A 13 mm glass-filled plastic shaft leaves the side of a pool cleaner's chassis here and drives the wheel beyond. From the chassis's side face, the seat is 15 mm deep and 26 mm across at its mouth, narrowing inward at 0.6 degrees a side, with a counterbore 28.5 mm across and 1.2 mm deep. A cover closes over its upper half later, 1 mm outside the face.

At the seat's inner end a 17.5 mm collar on the shaft runs 0.2 mm away. Normal running is at 220 rpm, flooded and without grease; a jammed wheel presses the shaft into the bearing with about 490 N. The bearing goes in by hand press, without glue, and must not creep out over the years. 50,000 a year.

Acetal against the glass-filled shaft needs no grease. The bore is 13.2 mm across and 15 mm deep, so a jam's 490 N press on it with only 490/(13 x 14) = 2.7 MPa.

The outside has the seat's own taper and is 0.04 mm larger on each side. It drops in easily and grips only over the last of the stroke. A press fit in plastic relaxes, so it isn't trusted alone: a flange 28.2 mm across sits in the counterbore and stands 0.7 mm proud. The cover then shuts it in with 0.3 mm to spare.

A solid wall of over 6 mm would shrink unevenly and make the bore oval. So a ring-shaped pocket, 12.5 mm deep, is cored from the inner face between bore and seat. Six ribs cross it and carry the load outward. The outer face stays closed.

The model, in CadQuery:

```python
"""Outer shaft bearing; z = 0 is its inner end, and the chassis's side face lies at z = BUSH_W."""

import math
import cadquery as cq

WALL = 2.5
DRAFT = 0.6  # degrees
PLAY = 0.2  # of a moulded running fit
GRIP = 0.04  # of a press fit, on each side
SHAFT_D = 13
BUSH_D = (25.4, 26)
BUSH_W = 15
BUSH_LEAN = BUSH_W * math.tan(math.radians(DRAFT))  # bearings and seats taper alike
BUSH_FLANGE_D, FLANGE_SINK = 28.2, 1


def turned(corners):
    """A half section (radius, z) turned about z."""
    return cq.Workplane("XZ").polyline(corners).close().revolve(360, (0, 0, 0), (0, 1, 0))


def bore(start, end, diameter, lead=0.4):
    """A running bore with a lead-in at each end."""
    r = diameter / 2
    return turned([(0, start), (r + 0.4, start), (r, start + lead), (r, end - lead), (r + 0.4, end), (0, end)])


def groove(inner, outer, face, floor):
    """A ring-shaped pocket in a face, drafted on both walls."""
    lean = abs(face - floor) * math.tan(math.radians(1))
    ring = turned([(inner, face), (outer, face), (outer - lean, floor), (inner + lean, floor)])
    return ring.faces(">Z").edges().fillet(0.5)


def shaft_bearing(diameter):
    r = diameter / 2
    body = turned([(0, 0), (r - 0.7, 0), (r + GRIP - BUSH_LEAN, 0.6), (r + GRIP, BUSH_W - 0.4), (r - 0.4, BUSH_W), (0, BUSH_W)])
    body = body.cut(bore(0, BUSH_W, SHAFT_D + PLAY))
    # cored from its hidden face, between six ribs
    pockets = groove(SHAFT_D / 2 + 2.1, r - 2, 0, BUSH_W - WALL)
    web = (
        cq.Workplane("YZ")
        .polyline([(-0.6, 0), (0.6, 0), (0.6 + BUSH_LEAN, BUSH_W), (-0.6 - BUSH_LEAN, BUSH_W)])
        .close()
        .extrude(12, both=True)
    )
    for k in range(3):
        pockets = pockets.cut(web.rotate((0, 0, 0), (0, 0, 1), 60 * k))
    return body.cut(pockets)


# the cover shuts this flange into its counterbore
flange = turned([
    (SHAFT_D / 2 + 1, BUSH_W - FLANGE_SINK),
    (BUSH_FLANGE_D / 2, BUSH_W - FLANGE_SINK),
    (BUSH_FLANGE_D / 2, BUSH_W + 0.3),
    (BUSH_FLANGE_D / 2 - 0.4, BUSH_W + 0.7),
    (SHAFT_D / 2 + 1, BUSH_W + 0.7),
])

result = shaft_bearing(BUSH_D[1]).union(flange)
```
